The cutting head of a laser machine travels under a sheet-steel hood that is still open in front. Close it, and let the operator see the head through a tinted pane.

Datum: the hood's centre line and the top of its roof. Roof and sides are 2 mm steel, 276 wide outside, with upper corners of radius 20. Their front edges lie in one upright plane and end 432 below the top; from there the sides slope back toward the nozzle, and that part stays open. The pane is 194 x 76 and 3 thick. It is bonded on from behind, centred 203 below the top. The head's nearest part is 53 behind the plane.

The hood accelerates at 0.8 g, among sparks and dust. 300 a year.

The hood's front edges lie in one plane, so this can be a flat plate without any bend. I cut it by laser from 2 mm DC01, the hood's own kind of sheet, so it welds on easily. The two are then powder-coated together.

Its outline follows the hood's outside: 276 wide, 432 high, upper corners of radius 20. It lies on the edges of roof and sides and finishes flush with them. The lower edge is straight and ends where the sides begin to slope back, which leaves the nozzle in view.

The window opening is 170 x 52 with corners of 3. That leaves a land of 12 all round for bonding the pane. The plate weighs under 2 kg, so 0.8 g puts only about 14 N on its welds. The outer edges are brushed before coating.

CAD program (CadQuery, mm):

```python
"""Hood front.

Drawn where it sits in the machine: x from the hood's centre line, y toward the rear, z up from the floor.
The top of the roof is at z = 1384, and the hood's front edges, on which the plate lies, are at y = 1857.
"""

import cadquery as cq

SHEET = 2  # covers; free cut edges on the outside are brushed or tumbled 0.2 to 0.5, and drawn square
TAPPED = 4  # sheet that holds an M4 thread
SADDLE_X = 132
CHEEK_X = SADDLE_X + TAPPED
HOOD_X, HOOD_Y, HOOD_Z, HOOD_R = CHEEK_X + SHEET, (1855, 2022, 2646), (808, 1110, 1384), 20
HOOD_CHIN = [(1945, HOOD_Z[0]), (1925, 855), (HOOD_Y[0] + SHEET, 952)]
HOOD_WINDOW, HOOD_WINDOW_Z = (170, 52), 1181

low = HOOD_CHIN[-1][1]

window = (
    cq.Workplane("XY", origin=(0, HOOD_Y[0], HOOD_WINDOW_Z))
    .box(HOOD_WINDOW[0], SHEET, HOOD_WINDOW[1], centered=(True, False, True))
    .edges("|Y")
    .fillet(3)
)

front = (
    cq.Workplane("XY", origin=(0, HOOD_Y[0], low))
    .box(2 * HOOD_X, SHEET, HOOD_Z[2] - low, centered=(True, False, False))
    .edges("|Y")
    .edges(">Z")
    .fillet(HOOD_R)
    .cut(window)
)

result = front
```
